- Covers the screwed joint at each end of a robot's upper arm, so that sleeves and dirt don't catch on the screws.
- Datum: the housing's face, Ø115.6.
- On it sits a flange, Ø110, 5 thick. Its lowest 1.5 is cut back to Ø108.4.
- Twelve M4 cap screws on Ø102; their heads, 7 across, end 9 above the datum.
- From the flange rises a painted tube, Ø88.9.
- A technician must reach the screws without taking the tube off, and without tools for the cover.
- Bumps, wiping, splashes. 4,000 a year.

A split cover would need its own screws. One elastic ring can instead be stretched on and slid back along the tube, so I mould it in TPU.

Its foot is a band of Ø110 inside and Ø115 outside, which fits the flange's rim closely and ends just inside the housing's edge. A bead 0.7 high snaps into the cut-back under the rim; it is low enough to strip off the mould's core. Above the screw heads the ring narrows to a lip at 26 high. Free, the lip is Ø87.1, so it is stretched by 2% on the tube and stays put. The slope runs from the band's top to the lip and leaves a ledge only 2.9 wide round the tube, the lip's own wall once stretched.

The model, in CadQuery:

```python
"""Collar."""

import cadquery as cq

ARM_D = 88.9
ARM_FLANGE_D = 110
COLLAR_D, COLLAR_BAND, COLLAR_H, COLLAR_TIP, COLLAR_GRIP = 115, 11, 26, 93, 1.8
BEAD, BEAD_H = 0.8, 1.5  # the collar's bead snaps under the flange's rim


def collar_inside():
    """From the lip that grips the tube to the band that grips the flange."""
    lip, band, bead = (ARM_D - COLLAR_GRIP) / 2, ARM_FLANGE_D / 2, ARM_FLANGE_D / 2 - BEAD + 0.1
    return [(lip, COLLAR_H), (lip, COLLAR_H - 1.5), (band - 0.1, COLLAR_BAND - 1), (band, BEAD_H), (bead, BEAD_H - 0.1), (bead, 0.6), (band, 0)]


corners = [*collar_inside(), (COLLAR_D / 2, 0), (COLLAR_D / 2 - 0.2, COLLAR_BAND), (COLLAR_TIP / 2, COLLAR_H)]

result = cq.Workplane("XZ").polyline(corners).close().revolve(360, (0, 0, 0), (0, 1, 0))
```
